A drone's plug-in battery, 7.94 kg, is lowered into the body from above and has to stand on something that also holds its latches. We need 2,000 of these holders a year.

Datum in mm: centre of the battery's foot, x along the aircraft, y sideways, z up.

- Battery: 88 in x, 233 in y, with sharp edges round its foot. Ribs in the body guide it in x.
- Ledges in the body at z = 185 take M4 screws at x = ±27, y = ±129.
- The battery has a sprung hook on each side, 24 wide, reaching out to y = ±119.5 between z = 155 and 167. It gives way by 4 mm when pushed in.
- Upward load 240 N on both hooks; downward 156 N at a 2 g landing.
- Room: x within ±45; y within ±119 up to z = 180, ±120 from there to the ledges and ±137 above; z up to 199.
- It gets wet with spray and hose water.

The room beside the battery is only 2.5 mm a side, so the cradle is a bent strip of 1.5 mm sheet, 84 wide: a floor, two walls and four ears that are screwed to the ledges. 5052-H32 takes the tight bends, with an inside radius of 1.5, and is anodised against spray.

Each hook springs into a window, 27 × 15, and bears on its upper edge: 240 / (2 × 24 × 1.5) = 3.3 MPa. The battery can lift 1 mm before the hooks hold.

For that the floor lies 0.4 mm below the battery's foot. The foot's sharp edges, 0.5 mm from the walls, land on the bends before they reach the floor, 1.5 − √(1.5² − 1²) = 0.4 mm above it; a floor at z = 0 would hold the battery up by that much, and leave 0.6 mm of lift. So the battery stands on the two bends, which also centre it. At a 2 g landing each bend takes 78 N downward and 70 N outward, and the floor ties the two together. If the gaps to the walls are 0.2 mm wider or narrower, the battery stands about 0.2 mm lower or higher. Worn edges let it down by 0.4 mm at most, onto the floor.

Between the ears each wall runs on as a tongue, 28 wide, whose last 14 mm lean out by 30°. It leads the battery in and pushes the hook back on the way down. Without it the battery's foot, with only 0.5 mm of play a side, would catch on the wall's edge. Six openings, 24 × 130, save weight, and the two in the floor let water out.

CAD program (CadQuery, mm):

```python
"""Battery cradle, where it sits in the aircraft: the brief's datum is at x = 147, y = 0, z = 483 here."""

from math import cos, radians, sin, tan
import cadquery as cq

CLEAR = {3: 3.4, 4: 4.5, 5: 5.5, 6: 6.6}  # clearance holes
REAR_Z = 654
OVER_ARM = 28
TAIL_DECK = REAR_Z + OVER_ARM
BATTERY_X = (103, 191)
BATTERY_Z = (483, 742)
CRADLE_T, CRADLE_W, CRADLE_Y, CRADLE_FLANGE, CRADLE_SCREWS, CRADLE_WINDOW = 1.5, 84, 118.5, 136, [(120, 129), (174, 129)], (24, 130)
CRADLE_X, CRADLE_TOP, CRADLE_WINDOW_X, CRADLE_WINDOW_Z = sum(BATTERY_X) / 2, TAIL_DECK - 14, 18, 560
FLARE_W, FLARE_Z, FLARE_L, FLARE_ANGLE, FLARE_NOTCH = 28, 665.5, 14, 30, (32, 659)  # a tongue of each wall leads the pack and its latch in
STRIKE = (27, 636, 651)
CRADLE_SINK = 0.4  # the battery's sharp lower edges stand on the bends, so far above the floor


def both(points):
    """The places on the right, and their twins on the left."""
    return [(x, s * y) for x, y in points for s in (1, -1)]


def strip(points, width):
    """Extrudes a section in y and z to both sides of the cradle's middle."""
    return cq.Workplane("YZ", origin=(CRADLE_X, 0, 0)).polyline(points).close().extrude(width / 2, both=True)


def bend(body, corners, r):
    """Rounds the edges along x at these corners, given in y and z."""
    edges = [body.edges(cq.selectors.NearestToPointSelector((CRADLE_X, y, z))).val() for y, z in corners]
    return body.newObject(edges).fillet(r)


def make_sheet():
    """The bent sheet: floor, walls and flanges."""
    t = CRADLE_T
    floor = BATTERY_Z[0] - CRADLE_SINK - t
    inner = CRADLE_Y - t
    right = [(CRADLE_Y, floor), (CRADLE_Y, CRADLE_TOP), (CRADLE_FLANGE, CRADLE_TOP),
             (CRADLE_FLANGE, CRADLE_TOP + t), (inner, CRADLE_TOP + t), (inner, floor + t)]
    sheet = strip(right + [(-y, z) for y, z in reversed(right)], CRADLE_W)
    sheet = bend(sheet, [(s * y, z) for y, z in ((inner, floor + t), (CRADLE_Y, CRADLE_TOP)) for s in (1, -1)], t)
    return bend(sheet, [(s * y, z) for y, z in ((CRADLE_Y, floor), (inner, CRADLE_TOP + t)) for s in (1, -1)], 2 * t)


def make_flare():
    """The tongue of the right wall."""
    t, angle = CRADLE_T, radians(FLARE_ANGLE)
    tip = (CRADLE_Y + FLARE_L * sin(angle), FLARE_Z + FLARE_L * cos(angle))
    inside = (CRADLE_Y, FLARE_Z)
    outside = (CRADLE_Y - t, FLARE_Z + t * tan(angle / 2))
    root = FLARE_NOTCH[1]
    flare = strip(
        [(CRADLE_Y, root), inside, tip, (tip[0] - t * cos(angle), tip[1] + t * sin(angle)), outside, (CRADLE_Y - t, root)],
        FLARE_W,
    )
    return bend(bend(flare, [inside], t), [outside], 2 * t)


def make_battery_cradle():
    (wide, long), (notch, root), (strike, *strike_z) = CRADLE_WINDOW, FLARE_NOTCH, STRIKE
    notches = cq.Workplane("XY", origin=(CRADLE_X, 0, root)).box(notch, 280, TAIL_DECK - root, centered=(True, True, False))
    flare = make_flare()
    cradle = make_sheet().cut(notches).union(flare).union(flare.mirror("XZ"))

    strikes = (
        cq.Workplane("XY", origin=(CRADLE_X, 0, sum(strike_z) / 2))
        .box(strike, 260, strike_z[1] - strike_z[0])
        .edges("|Y").fillet(1)
    )
    screws = (
        cq.Workplane("XY", origin=(0, 0, CRADLE_TOP - 1))
        .pushPoints(both(CRADLE_SCREWS))
        .circle(CLEAR[4] / 2)
        .extrude(4)
    )
    wall_windows = (
        cq.Workplane("XZ", origin=(CRADLE_X, 0, CRADLE_WINDOW_Z))
        .rarray(2 * CRADLE_WINDOW_X, 1, 2, 1)
        .rect(wide, long)
        .extrude(130, both=True)
        .edges("|Y").fillet(6)
    )
    floor_windows = (
        cq.Workplane("XY", origin=(CRADLE_X, 0, BATTERY_Z[0]))
        .rarray(2 * CRADLE_WINDOW_X, 1, 2, 1)
        .rect(wide, long)
        .extrude(5, both=True)
        .edges("|Z").fillet(6)
    )
    return cradle.cut(strikes).cut(screws).cut(wall_windows).cut(floor_windows)


result = make_battery_cradle()
```
